In a vacuum coater, two thin shutter blades swing on the ends of two shafts. One hub design must join either blade to its shaft.

- Shaft: 5.99 mm diameter, with a flat 0.5 deep that starts 2.5 from the end and runs to 9. The hub must come off by hand tools through the chamber's door.
- Blades: 1.21 mm stainless sheet, with a free round area 20 mm across at the pivot. Their holes will be cut to suit the hub.
- Seen from the shaft, one blade's arm points 137° anticlockwise from the flat's normal. Its disc is centred 76 mm out and must be within 0.6 mm of its place sideways.
- Torque: 0.4 N·m working, 0.7 N·m if the drive stalls.
- High vacuum near hot sources: no trapped air, no plastics, no grease.
- Blades come off for cleaning; their angle must return without setting.
- 24 a year.

The blade's angle has to repeat, so friction alone won't do. A 4.95 mm spigot centres the blade, and a 2 mm dowel, pressed into the 20 mm flange 7.5 mm from the axis, sets its angle. With blade holes of 5.0 and 2.03 mm the play is about 0.3° either way, or 0.4 mm at 76 mm. At 0.7 N·m the dowel takes 93 N. I put it on the 137° line, along the arm.

An M4 stud below the spigot takes a washer and nut, so one spanner frees the blade. The 12 mm boss has a 6.03 mm bore, 9 mm deep, and an M3 set screw that lands on the shaft's flat. That screw is the weak link at stall and needs a test.

A 1.5 mm hole through the stud vents the bore. The hub is turned from 17-4PH, whose hardness makes the stud less likely to seize in a soft stainless nut.

The model, in FreeCAD:

```python
"""Blade hub: the blade lies against z = 0, with the shaft above. The shaft's flat faces +Y, so the arm's 137° from it is 227° here."""

import math

import FreeCAD as App
import Part
from FreeCAD import Vector

PRESS = 0.02
SHAFT_D = 6
SHAFT_FLAT = 0.5
STUB_L = 7
BLADE_HUB_D, BLADE_HUB_H, BLADE_BOSS_D, BLADE_SPIGOT, BLADE_PIN, BLADE_PIN_R = 20, 12, 12, (5, 0.9), 2, 7.5
PLATEN_T = 3
FLAP_ANGLE = 97
FLAP_SWING = 50
FLAP_ARM = FLAP_ANGLE + 180 - FLAP_SWING
UP = Vector(0, 0, 1)
BACK = Vector(0, 1, 0)


def polar(radius, angle, z=0):
    a = math.radians(angle)
    return Vector(radius * math.cos(a), radius * math.sin(a), z)


HUB_PIN, HUB_SCREW = polar(BLADE_PIN_R, FLAP_ARM), Vector(0, SHAFT_D / 2 - SHAFT_FLAT + 4, 8.5)


def turned(*profile):
    """Revolves a closed profile of (diameter, z) about the z axis."""
    points = [Vector(d / 2, 0, z) for d, z in profile]
    outline = Part.Face(Part.makePolygon(points + points[:1]))
    return outline.revolve(Vector(0, 0, 0), UP, 360)


def make_blade_hub():  # its spigot and pin set the blade's angle
    spigot, high = BLADE_SPIGOT[0] - 0.05, BLADE_SPIGOT[1]
    piece = turned(
        *shank(4, STUB_L),  # M4
        (4, -high),
        (spigot, -high),
        (spigot, 0),
        (BLADE_HUB_D, 0),
        (BLADE_HUB_D, PLATEN_T),
        (BLADE_BOSS_D, PLATEN_T),
        (BLADE_BOSS_D, BLADE_HUB_H),
        (0, BLADE_HUB_H),
    )
    bore = Part.makeCylinder((SHAFT_D + 0.03) / 2, BLADE_HUB_H - PLATEN_T, Vector(0, 0, PLATEN_T))
    vent = Part.makeCylinder(1.5 / 2, STUB_L + PLATEN_T, Vector(0, 0, -STUB_L))  # vent
    screw = Part.makeCylinder(3 / 2, 7, HUB_SCREW - BACK * 6, BACK)  # M3 through one wall
    pin = Part.makeCylinder((BLADE_PIN - PRESS) / 2, PLATEN_T, HUB_PIN)
    for hole in (bore, vent, screw, pin):
        piece = piece.cut(hole)
    return piece.removeSplitter()


def shank(m, length):
    tip = min(0.12 * m, 0.6)
    return (0, -length), (m - 2 * tip, -length), (m, tip - length)


result = make_blade_hub()
Part.show(result)
```
